We need the lengthwise member that carries the chamber deck on each side of the etcher's steel frame. Measure from the rear face of the front post. The mid post's front face is at 1348.5 mm, and a prop 40 mm wide stands underneath at 663.5. Four cross beams, 40 mm square, butt against the inner side at 23.5, 323.5, 543.5 and 923.5, with their tops flush. Their ends lie 40 mm inside the side panel, which touches the outer side.

The beam at 923.5 brings the most load. Allow 1.2 kN at one end.

Two guard switches per side watch the panel, at 173.5 and 818.5. Each is an M12 x 1 barrel, threaded for 50 mm from its sensing face, with one jam nut. The face must stand 1 mm from the panel, with the nut inside the machine. The cabinet is dry. Build 40 a year.

The rail has to fill the 40 mm between beam ends and panel, so I use 40 x 40 x 2.5 square tube in S235, which welds to posts, prop and beams. It is sawn to 1348.5 mm to fit between the posts.

The worst bending is at the beam 260 mm behind the prop. Taken as simply supported over 685 mm, 1.2 kN x 260 x 425 / 685 gives 194 N m. On a section modulus of 4190 mm³ that is 46 MPa, far below the steel's 235.

Each switch passes right through the tube. The inner wall is tapped M12 x 1, and its 2.5 mm hold two and a half turns, which the jam nut locks from inside. The outer wall has a 13.5 mm clearance hole, so turning the barrel sets its gap to the panel.

All holes lie at mid-height. There they cost little bending strength, and the same rail fits left and right.

The part in build123d (millimetres):

```python
"""Deck rail."""

from build123d import *

X = Vector(1, 0, 0)


def facing(point, way, across=None):
    """A place at the point whose z looks that way."""
    return Plane(origin=point, x_dir=across, z_dir=way).location


def grid(xs, ys, zs):
    xs, ys, zs = (v if isinstance(v, (tuple, list)) else (v,) for v in (xs, ys, zs))
    return [(x, y, z) for x in xs for y in ys for z in zs]


CUT = Mode.SUBTRACT
STANDING = (Align.CENTER, Align.CENTER, Align.MIN)
CLEAR = {3: 3.4, 4: 4.5, 5: 5.5, 6: 6.6, 8: 9, 10: 11, 12: 13.5, 16: 17.5}
DEPTH = 1750
SKIN = 1.5
TUBE = 40
TUBE_WALL = 2.5
TUBE_R = 4
TUBE_WALLS = (-TUBE / 2, TUBE / 2 - TUBE_WALL)
FRONT_POST = 80
FRAME_BACK = DEPTH - 22
RAIL_Y = (SKIN + FRONT_POST, FRAME_BACK - TUBE)
MID_POST_Y = 1450
PANEL_SWITCH_Y = (255, 900)
SWITCH_STATIONS = [y - RAIL_Y[0] for y in PANEL_SWITCH_Y]


def rod(d, start, way, length, mode=Mode.ADD):
    """A cylinder from a point, or from each of a list of points."""
    with Locations(*[facing(p, way) for p in (start if isinstance(start, list) else [start])]):
        Cylinder(d / 2, length, align=STANDING, mode=mode)


def drill(d, start, way, depth):
    rod(d, start, way, depth, CUT)


def tube(width, depth, length):
    with BuildSketch() as section:
        RectangleRounded(width, depth, TUBE_R)
        RectangleRounded(width - 2 * TUBE_WALL, depth - 2 * TUBE_WALL, TUBE_R - TUBE_WALL, mode=CUT)
    extrude(section.sketch, length)


with BuildPart() as rail:
    tube(TUBE, TUBE, MID_POST_Y - TUBE / 2 - RAIL_Y[0])
    drill(12, grid(TUBE_WALLS[0], 0, SWITCH_STATIONS), X, TUBE_WALL)  # M12 x 1
    drill(CLEAR[12], grid(TUBE_WALLS[1], 0, SWITCH_STATIONS), X, TUBE_WALL)  # the switch looks through the outer wall at its panel

result = rail.part
```
